Between a servo motor's front flange and rear shield, 95 mm apart, a body must hold the stator, take its 12 N m peak reaction and lead away about 110 W. From the front end, the steel stack (76.1 mm across) lies from 19.9 to 78 mm and has a 3.1 mm key slot in its top, at x = 9.5 mm (seen from the rear, x runs to the right and y up), for two 3 x 5 pins at 34.4 and 74 mm. The flange enters with a 74.97 mm spigot and the shield with one of 75.97, each 4.5 mm long with an O-ring; M4 screws reach in 7.5 mm in front and 9 mm behind, on an 84 circle from 32.5° at quarter turns, and a 2.5 mm dowel enters the rear face by 2.75 mm at (-37.4, 15.5). Everything stays inside a 90 mm square, and M6 screws on a 100 circle at the corners need a straight way for their driver. Yearly need: 10,000.

The section is the same from end to end, so it is extruded in 6063-T6 and sawn: no draft in the stator's seat, and good conduction. 

The body is 80 mm across, with a recess of 9 mm radius about each M6 screw. That leaves lobes with metal for the M4 threads, tapped 11 mm deep from both ends. Flat panels stand 0.3 mm proud and leave 2.3 mm of wall over the stator.

The rear bore is 76 mm, so the stack is shrunk in with 0.1 mm of interference. At 19.9 mm the bore steps down to 75 mm, and this 0.5 mm shoulder stops the stack. Both bores are cut in one chucking, which keeps stator and flange on one axis. Two 2.97 mm cross holes grip the pins that guide the key slot. The dowel's hole is 2.6 mm, a loose fit that only sets the angle.

CAD program (OpenSCAD, mm):

```openscad
// Housing.

$fn = 96;

BOLT_CIRCLE = 100;
NECK = 13;
BODY = 80;
RECESS_R = 9;
LOBE = BOLT_CIRCLE / 2 * cos(45) - RECESS_R;
LOBE_R = 3.5;
HOUSING_L = 95;
PANEL = 36;
PANEL_FOOT = 42;
PANEL_H = 0.3;
PANEL_TOP = BODY / 2 + PANEL_H;
CORNER_CIRCLE = 84;
CORNER_ANGLE = 32.5;
CORNER_TAP_L = 11;
CORNER_DRILL_L = 14;
DOWEL_AT = [-37.4, 15.5];
DOWEL_HOLE = 2.6;
DOWEL_DEPTH = 3.5;
PITCH = 0.7;
LEAD_IN = 0.5;
FRONT_BORE = 75;
STATOR_BORE = 76;
SHEET = 0.35;
SHEETS = 166;
STACK = SHEET * SHEETS;
STACK_END = 91;
STACK_Z = STACK_END - STACK;
LOCK_L = 5;
LOCK_HOLE = 2.97;
LOCK_X = 9.5;
LOCK_ZS = [STACK_Z + STACK / 4, STACK_END - 4];
EPS = 0.01;

function lean(length, degrees) = length * tan(degrees);

// A blind hole that runs from z = 0 toward -z.
module blind_hole(d, depth, point = 140) {
    rotate_extrude()
        polygon([
            [0, EPS],
            [d / 2, EPS],
            [d / 2, -depth],
            [0, -depth - lean(d / 2, 90 - point / 2)]
        ]);
}

module tapped_hole(size, thread, depth) {
    blind_hole(size - PITCH, depth);
    translate([0, 0, -thread])
        cylinder(h = thread + EPS, d = size);
}

// The square of the body, with a recess at each corner for the mounting screws.
module body_outline() {
    offset(r = LOBE_R) offset(delta = -LOBE_R)
        difference() {
            square(BODY, center = true);
            for (x = [-1, 1], y = [-1, 1])
                translate([x, y] * (LOBE + BODY / 2))
                    offset(r = RECESS_R)
                        square(BODY - 2 * RECESS_R, center = true);
        }
}

module housing_outline() {
    body_outline();
    for (a = [0 : 90 : 270])
        rotate(a) translate([BODY / 2, 0])
            polygon([
                [-EPS, -PANEL_FOOT / 2],
                [0, -PANEL_FOOT / 2],
                [PANEL_H, -PANEL / 2],
                [PANEL_H, PANEL / 2],
                [0, PANEL_FOOT / 2],
                [-EPS, PANEL_FOOT / 2]
            ]);
}

// The room inside the bored contour.
module bore_stock() {
    rotate_extrude($fn = 360)
        polygon([
            [0, HOUSING_L + EPS],
            [STATOR_BORE / 2 + LEAD_IN, HOUSING_L + EPS],
            [STATOR_BORE / 2 + LEAD_IN, HOUSING_L],
            [STATOR_BORE / 2, HOUSING_L - LEAD_IN],
            [STATOR_BORE / 2, STACK_Z - NECK],
            [FRONT_BORE / 2, STACK_Z - NECK],
            [FRONT_BORE / 2, LEAD_IN],
            [FRONT_BORE / 2 + LEAD_IN, 0],
            [FRONT_BORE / 2 + LEAD_IN, -EPS],
            [0, -EPS]
        ]);
}

module housing() {
    difference() {
        linear_extrude(HOUSING_L) housing_outline();
        bore_stock();
        for (k = [0 : 3], end = [[0, 180], [HOUSING_L, 0]])
            rotate(CORNER_ANGLE + 90 * k)
                translate([CORNER_CIRCLE / 2, 0, end[0]])
                    rotate([end[1], 0, 0])
                        tapped_hole(4, CORNER_TAP_L, CORNER_DRILL_L);
        translate([DOWEL_AT[0], DOWEL_AT[1], HOUSING_L])
            blind_hole(DOWEL_HOLE, DOWEL_DEPTH);
        for (z = LOCK_ZS)
            translate([LOCK_X, PANEL_TOP + EPS, z - NECK])
                rotate([90, 0, 0])
                    cylinder(h = LOCK_L + EPS, d = LOCK_HOLE);
    }
}

housing();
```
